A spring-driven pusher closes on the edge of a 300 mm silicon wafer with 5 N and must let the wafer roll sideways until it centres itself between two fixed posts. The contact piece turns on a screw shoulder 3 mm in diameter and 3 mm long, standing on the pusher's top face; above that face the wafer's underside is at 0.9 mm and its top at 1.7. With the grip open the screw's axis is 7 mm from the wafer's edge, the stroke is 5 mm, and sensors read "wafer held" only between 1.5 and 4 mm of travel. It works in a cleanroom, mustn't mark or charge the wafer, and 400 a year are wanted.

A small roller in static-dissipative acetal suits a wafer's edge: it is softer than silicon and builds up little charge. It is turned, drilled and parted off in one set-up, so bore and rim run true.

The sensors fix the size. At 8 mm across, the roller meets the wafer after about 3.1 mm of travel, well inside the 1.5 to 4 mm window.

The rim is widest 2 mm above the pusher, just over the wafer's top, and narrows to 7.4 mm at the foot. This undercut of about 9 degrees makes the 5 N also hold the edge down. Above the widest point the rim tapers to 6.4 mm, which guides down a wafer that is lowered 3 to 3.8 mm too far back onto the open grip. It can't bring down a wafer that sits high when the grip closes: the taper faces upward, about 40 degrees from the axis, and the 5 N would lift an edge that lies on it. So the wafer must have settled at its height before the grip closes.

A 3.1 mm bore runs freely on the 3 mm shoulder. The roller is 2.9 mm tall, so the tightened screw leaves it 0.1 mm of play.

CAD program (build123d, mm):

```python
"""Grip roller."""

from functools import cache
from itertools import pairwise
from build123d import *

LEAD_IN = 0.5
GRIP_ROLLER = [(3.1, 0.05), (7.4, 0.05), (8, 2), (6.4, 2.95), (3.1, 2.95)]  # undercut below the widest point, a lead-in above it; z = 0 is the pusher's top face


def turned(profile, edge=LEAD_IN, at=(0, 0), mode=Mode.ADD):
    """Revolves a half section of (diameter, z) points; its outside corners are chamfered by edge, or by a point's third number."""
    points = [Vector(p[0] / 2, p[1]) for p in profile]
    hand = sum(a.cross(b).Z for a, b in pairwise(points + points[:1]))
    section = []
    for before, here, after, given in zip(points[-1:] + points, points, points[1:] + points[:1], profile):
        u, v = before - here, after - here
        size = given[2] if len(given) > 2 else min(edge, 0.4 * u.length, 0.4 * v.length)
        square = here.X > 0 and v.cross(u).Z * hand > 0 and abs(u.dot(v)) < 1e-9
        section += [here + u.normalized() * size, here + v.normalized() * size] if square and size else [here]
    face = Face(Wire.make_polygon([(at[0] + p.X, at[1], p.Y) for p in section]))
    return revolve(face, Axis((*at, 0), (0, 0, 1)), mode=mode)


@cache
def make_grip_roller():
    """It rolls on the wafer's edge, so that the wafer centres itself between the tip posts."""
    with BuildPart() as roller:
        turned(GRIP_ROLLER, 0)
    return roller.part


result = make_grip_roller()
```
